The front wheel of a rover's track slides forward to tighten the belt. This axle carries the wheel and is pulled by a screw at each end. Positions are from the track's middle plane.

- Bearings: two of 8 x 16 x 5 mm, inner sides at ±26 mm. The wheel's bore between them is 14 mm.
- Spacer rings, 8.1 mm bore, fill the room from each bearing to the beam at ±37 mm.
- Guides: 8.1 mm wide slots from ±37 to ±55 mm. Nothing may stand out beyond ±55.
- Pulling screws: M4, square to the axle, at ±50 mm, coming from ahead.
- Belt load on the wheel: up to 320 N.
- Dust, and no lubrication in the slots.
- Eight a year.

The screws pull outside the bearings, so this axle bends: 160 N at each end, 21.5 mm from the bearing's middle, makes 3.4 N m. In a solid 8 mm section that is 68 MPa, which stainless 303 carries easily, and it doesn't rust in the slots.

I turn it on 10 mm drawn bar. The middle keeps that diameter up to ±26 mm and gives the bearings their shoulders. From there the ends run at 7.99 mm through bearing, ring and slot, so one diameter fits all three. At 110 mm long it ends flush with the guides.

An M4 thread goes right across each end at ±50 mm, drilled in a jig so that both point the same way. It leaves 2 mm of metal on either side, at a place where the bending has dropped to nothing. The axle is its own nut, and the screws keep it from turning.

The part in CadQuery (millimetres):

```python
"""Tension axle."""

import cadquery as cq

LEAD_IN = 0.3
WHEEL_T = 6
WHEEL_Z = 25
BEAM_T = 8
BLOCK_T = 10
FRAME_Z, FRAME_T = 33, 4
BEAM_Z = FRAME_Z + FRAME_T
AXLE_D = 8
AXLE_SHOULDER_D = 10
SIDES = (1, -1)

BEARING_688 = (8, 16, 5)
WHEEL_HALF = WHEEL_Z + WHEEL_T
BEARING_Z = WHEEL_HALF - BEARING_688[2]


def round_bar(d, half):
    """A round bar along z, centred on the origin, with a lead-in at both ends."""
    return cq.Workplane("XY").cylinder(2 * half, d / 2).edges("%CIRCLE").chamfer(LEAD_IN)


tapped_holes = (
    cq.Workplane("YZ")
    .pushPoints([(0, side * (BEAM_Z + BEAM_T + BLOCK_T / 2)) for side in SIDES])
    .circle(4 / 2)
    .extrude(AXLE_D / 2, both=True)
)

axle = (
    round_bar(AXLE_D - 0.01, BEAM_Z + BEAM_T + BLOCK_T)
    .union(round_bar(AXLE_SHOULDER_D, BEARING_Z))
    .cut(tapped_holes)
)

result = axle
```
